- Main shaft of a 3,000 rpm servo motor; 5,000 a year.
- Datum: mounting face, plus toward the rear.
- Output: 35 h6 to -80, key 10 x 8 x 50 centred at -50, M8 thread 16 deep in the end.
- Oil seal for 40 mm, from -0.7 to 6.3.
- Front bearing 40 x 80 x 18, from 10 to 28, locates the shaft both ways; a 40 mm circlip is available.
- Rotor rings and cores: bore 44, from 34 to 150, fitted warm from the rear, the cores on a 12 x 8 x 100 key centred at 92.
- Rear bearing 30 x 62 x 16 from 160, pressed on from behind.
- Bracket hole: 18, from 179.5 to 184.
- Encoder hub: bore 8, seated at 190.3, drawn on by an M4 screw. Its 2 mm lug needs a flat 4.5 from the axis, in line with both keys.
- Loads: 784 N radial at -40, 343 N axial, 56.4 N m.

From the 49 mm collar the diameters fall toward both ends, so every part slides on from its own side. C45 is turned, milled, induction-hardened to 56 HRC and ground, which gives the seal a hard track.

The collar fills 28 to 34: the bearing stands against one face and the rotor against the other. A 37.5 groove ahead of the bearing takes the circlip. Bending there is 784 x 0.049 = 38 N m, or 7.4 MPa. In the output keyway, a 30 mm core under 56.4 N m sees 11 MPa. Fits and stiffness set the diameters, not strength.

The core seat is 44.06 for a shrink fit; the bearing journals have only 0.01 of grip. A 14.5 neck clears the bracket, and a 7.99 stub, 14 long, centres the encoder. The neck's flat and both keyways share one side, which ties the encoder's angle to the magnets. A cone from 37 to 40 leads the seal's lip on.

CAD program (CadQuery, mm):

```python
"""Shaft."""

import math
import cadquery as cq

LEAD_IN = 0.5
PITCH = {2: 0.4, 2.5: 0.45, 3: 0.5, 4: 0.7, 5: 0.8, 6: 1, 8: 1.25}
STACK_AT, SHEET, SHEETS = 42, 0.5, 200
STACK_L = SHEET * SHEETS
STACK_MID_AT = STACK_AT + STACK_L / 2
FRONT_BEARING, FRONT_BEARING_AT = (40, 80, 18), 10  # 6208: bore, outside, width
REAR_BEARING, REAR_BEARING_AT = (30, 62, 16), 160  # 6206
CIRCLIP_GROOVE = 37.5
CIRCLIP_SLOT = 1.85
RETAINER_AT = FRONT_BEARING_AT + FRONT_BEARING[2]
SHAFT_D, SHAFT_OUT = 34.99, 80  # the tip
KEY_W, KEY_H, KEY_L, KEY_AT, KEYWAY_DEEP = 10, 8, 50, -50, 5
END_THREAD, END_THREAD_L = 8, 16
JOURNAL_GRIP, CORE_GRIP, KEY_GRIP = 0.01, 0.06, 0.03
SEAL_NOSE_D, SEAL_NOSE_AT, SEAL_TRACK_AT = 37, -4.5, -1
COLLAR_D, CORE_BORE, REAR_SHOULDER_D, NECK_D, STUB_D, STUB_L = 49, 44, 37, 14.5, 7.99, 14
NECK_FLAT, NECK_FLAT_L = 4.5, 2.5  # in line with the keyways, it clocks the encoder to the magnets
CORE_KEY_W, STUB_THREAD_L = 12, 10
KEYWAYS = ((SHAFT_D, KEY_AT, KEY_W, KEY_L), (CORE_BORE, STACK_MID_AT, CORE_KEY_W, STACK_L))  # the second key fills the cores' keyways from end to end, for balance
END_RING_T = 8
ROTOR_AT, ROTOR_L = STACK_AT - END_RING_T, STACK_L + 2 * END_RING_T
SPRING_AT, SPRING_T = 190, 0.3
ENCODER_AT = SPRING_AT + SPRING_T


def lean(height, angle):
    return height * math.tan(math.radians(angle))


def half_section(points):
    """Radius and height, to be revolved about z."""
    return cq.Workplane("XZ").polyline(points).close()


def blind_depth(thread, length):
    """To the tip of the tap drill."""
    return length + 2.5 * PITCH[thread] + lean((thread - PITCH[thread]) / 2, 20)


def tapped_hole(thread, length):
    """A blind thread from z = 0 downward, with the tap drill's run-on."""
    core, depth = (thread - PITCH[thread]) / 2, blind_depth(thread, length)
    points = [(0, 0), (thread / 2, 0), (thread / 2, -length), (core, -length), (core, lean(core, 20) - depth), (0, -depth)]
    return half_section(points).revolve(360, (0, 0), (0, 1))


def cone(diameter, start, end, angle):
    """A cone about z, for the centres: its diameter at start, shrinking toward end."""
    points = [(0, start), (diameter / 2, start), (diameter / 2 - lean(abs(end - start), angle), end), (0, end)]
    return half_section(points).revolve(360, (0, 0), (0, 1))


def shaft_steps():
    """Diameter, first and last station of each step, from the tip."""
    journal = FRONT_BEARING[0] + JOURNAL_GRIP
    return {
        "end": (SHAFT_D, -SHAFT_OUT, SEAL_NOSE_AT),
        "front journal": (journal, SEAL_TRACK_AT, RETAINER_AT),
        "collar": (COLLAR_D, RETAINER_AT, ROTOR_AT),
        "core seat": (CORE_BORE + CORE_GRIP, ROTOR_AT, ROTOR_AT + ROTOR_L + 1),
        "rear shoulder": (REAR_SHOULDER_D, ROTOR_AT + ROTOR_L + 1, REAR_BEARING_AT),
        "rear journal": (REAR_BEARING[0] + JOURNAL_GRIP, REAR_BEARING_AT, REAR_BEARING_AT + REAR_BEARING[2] + 1),
        "neck": (NECK_D, REAR_BEARING_AT + REAR_BEARING[2] + 1, ENCODER_AT),
        "stub": (STUB_D, ENCODER_AT, ENCODER_AT + STUB_L),
    }


def shaft_profile():
    """The front half from the tip to the collar, and the rear half from the stub to the collar."""
    steps = {name: (d / 2, a, b) for name, (d, a, b) in shaft_steps().items()}
    (end, tip, _), (journal, track, shoulder), (collar, _, back) = steps["end"], steps["front journal"], steps["collar"]
    front = [(end - 1, tip), (end, tip + 1), (end, SEAL_NOSE_AT - 1), (end + 0.3, SEAL_NOSE_AT - 0.3), (SEAL_NOSE_D / 2, SEAL_NOSE_AT), (journal, track), (journal, shoulder), (collar - LEAD_IN, shoulder), (collar, shoulder + LEAD_IN)]
    rear = []
    for name in ("stub", "neck", "rear journal", "rear shoulder", "core seat"):
        r, a, b = steps[name]
        edge = LEAD_IN if r < 10 else 1
        rear += [(r - edge, b), (r, b - edge), (r, a)]
    return front, rear + [(collar - LEAD_IN, back), (collar, back - LEAD_IN)]


front, rear = shaft_profile()
length, groove = ENCODER_AT + STUB_L, FRONT_BEARING_AT - CIRCLIP_SLOT
shaft = half_section([(0, -SHAFT_OUT), *front, *reversed(rear), (0, length)]).revolve(360, (0, 0), (0, 1))
shaft = shaft.cut(
    cq.Workplane("XY", origin=(0, 0, groove))
    .circle(COLLAR_D / 2)
    .circle(CIRCLIP_GROOVE / 2)
    .extrude(CIRCLIP_SLOT)
)
for d, middle, wide, long in KEYWAYS:
    floor = cq.Plane(origin=(0, d / 2 - KEYWAY_DEEP, middle), xDir=(0, 0, 1), normal=(0, 1, 0))
    shaft = shaft.cut(cq.Workplane(floor).slot2D(long, wide - KEY_GRIP).extrude(KEY_H))
shaft = shaft.cut(
    cq.Workplane("XY", origin=(0, NECK_FLAT, ENCODER_AT - NECK_FLAT_L))
    .box(NECK_D, NECK_D, NECK_FLAT_L, centered=(True, False, False))
)
for at, turn, thread, deep in ((-SHAFT_OUT, 180, END_THREAD, END_THREAD_L), (length, 0, 4, STUB_THREAD_L)):
    for tool in (tapped_hole(thread, deep), cone(1.25 * thread, 0, -0.9 * thread, 30)):  # thread, centre
        shaft = shaft.cut(tool.rotate((0, 0, 0), (1, 0, 0), turn).translate((0, 0, at)))

result = shaft
```
